- Purpose: hold an encoder's circuit board centred on a motor shaft and at a repeatable angle.
- Datum: face of the round stand on the motor housing, z rearward.
- Stand: 63.5 across, 1.5 high, and cored out: only three screw posts 6.4 wide and a narrower dowel post are left of it, and the dowel post ends short of the 63.5. Three M3 threads on a 58 circle from 30°; a 2 mm dowel at radius 29, 0°, 1.8 proud.
- Three button heads, 5.7 across, rise to z 1.25 on a 44 circle from 0°.
- A magnet holder 14 across turns in the middle.
- Board: 45 across, 1.6 thick, front face at z 8.1; screw holes for M2 on a 35 circle from 30°, 2 mm locating holes on it at 80° and 330°.
- A sheet shield, 65 across, lies on the carrier under the same M3 screws; inside it is 47 wide.
- The cover leaves a 70 mm opening.
- About 100 °C, dry.
- One a motor, 30 000 motors a year.

Board height, centring and angle all come from one piece, and it must not disturb a magnetic sensor. A PBT-GF30 moulding does this; it parts under its plate and is gated at the rim.

The plate is 2 mm thick, just more than the dowel stands out. A 1.2 mm skirt round the stand centres it with 0.15 mm of play and ends 0.3 mm above the housing, so the plate seats first. The dowel runs in a short radial slot 2.02 mm wide and leaves centring to the skirt. The skirt's play turns the carrier too: it touches only the three screw posts, so it can shift up to 0.14 mm across the slot, and the angle is set to about (0.14 + 0.01)/29 rad, or 0.3°.

Three bosses with tapered pilot holes take tapping screws for the board. Two more posts end in pins for the locating holes. The board can be screwed on one way only: face over it still slides onto both pins, but its screw holes then lie 10°, or 3 mm, off the pilot holes.

Holes of 6.5 mm clear the button heads, and a 25 mm bore clears the turning magnet.

CAD program (build123d, mm):

```python
"""Encoder carrier. z = 0 on the face of the housing's stand, where its skirt centres it and the dowel clocks it; three bosses and two pins carry the board."""

from math import cos, radians, sin
from build123d import *

rear_at = 125.3
m3_clear = 3.4
dowel_d = 2
shaft_end_at = 127
stand_d, stand_h = 63.5, 1.5
encoder_at = rear_at + stand_h
retainer_pcd = 44
post_pcd = 58
post_angle = 30
holder_h = 5.7
sensor, sensor_gap = (5, 4.4, 1.2), 1
board_t = 1.6
board_pcd = 35
board_screw_angle = 30
board_at = shaft_end_at + holder_h + sensor_gap + sensor[2]
board_pin_d, board_pin_angles = 2, (80, 330)
carrier_d, carrier_t, carrier_bore, carrier_skirt, carrier_play, head_room_d = 66, 2, 25, 1.2, 0.15, 6.5
BASE = (Align.CENTER, Align.CENTER, Align.MIN)
TOP = (Align.CENTER, Align.CENTER, Align.MAX)


def polar(r, angle):
    return r * cos(radians(angle)), r * sin(radians(angle))


def ring_of(pcd, count, start):
    return [polar(pcd / 2, start + k * 360 / count) for k in range(count)]


def outline(points, plane=Plane.XY):
    """A closed sketch through (x, y) or (x, y, corner radius)."""
    with BuildSketch(plane) as sketch:
        Polygon(*[p[:2] for p in points], align=None)
        for radius in {p[2] for p in points if len(p) > 2}:
            spots = [Vector(p[:2]) for p in points if p[2:] == (radius,)]
            fillet([v for v in sketch.vertices() if any((Vector(v) - s).length < 1e-4 for s in spots)], radius)
    return sketch.sketch


def section(points):
    """A half section through (radius, z), to revolve about z."""
    return outline(points, Plane.XZ)


encoder_dowel = (post_pcd / 2, 0)
post_h = board_at - encoder_at

seat, rim = (stand_d + carrier_play) / 2, carrier_d / 2
with BuildPart() as carrier:
    revolve(section([(carrier_bore / 2, 0), (seat, 0), (seat, 0.3 - carrier_skirt), (seat + 0.3, -carrier_skirt), (rim, -carrier_skirt), (rim, carrier_t), (carrier_bore / 2, carrier_t)]), Axis.Z)
    with BuildSketch():
        with Locations(encoder_dowel):
            SlotOverall(dowel_d + 0.8, dowel_d + 0.02)
        with Locations(*ring_of(retainer_pcd, 3, 0)):
            Circle(head_room_d / 2)
    extrude(amount=carrier_t, mode=Mode.SUBTRACT)
    with Locations((0, 0, carrier_t)):
        with Locations(*ring_of(board_pcd, 3, board_screw_angle)):
            Cone(2.4, 2.25, post_h - carrier_t, align=BASE)
        with Locations(*[polar(board_pcd / 2, a) for a in board_pin_angles]):
            Cone(1.6, 1.45, post_h - carrier_t, align=BASE)
    with Locations((0, 0, post_h)):
        with Locations(*ring_of(board_pcd, 3, board_screw_angle)):
            Cone(0.78, 0.88, post_h, align=TOP, mode=Mode.SUBTRACT)
        with Locations(*[polar(board_pcd / 2, a) for a in board_pin_angles]):
            Cone(board_pin_d / 2 - 0.05, board_pin_d / 2 - 0.1, board_t + 0.5, align=BASE)
    with Locations(*ring_of(post_pcd, 3, post_angle)):
        Hole(m3_clear / 2)

result = carrier.part
```
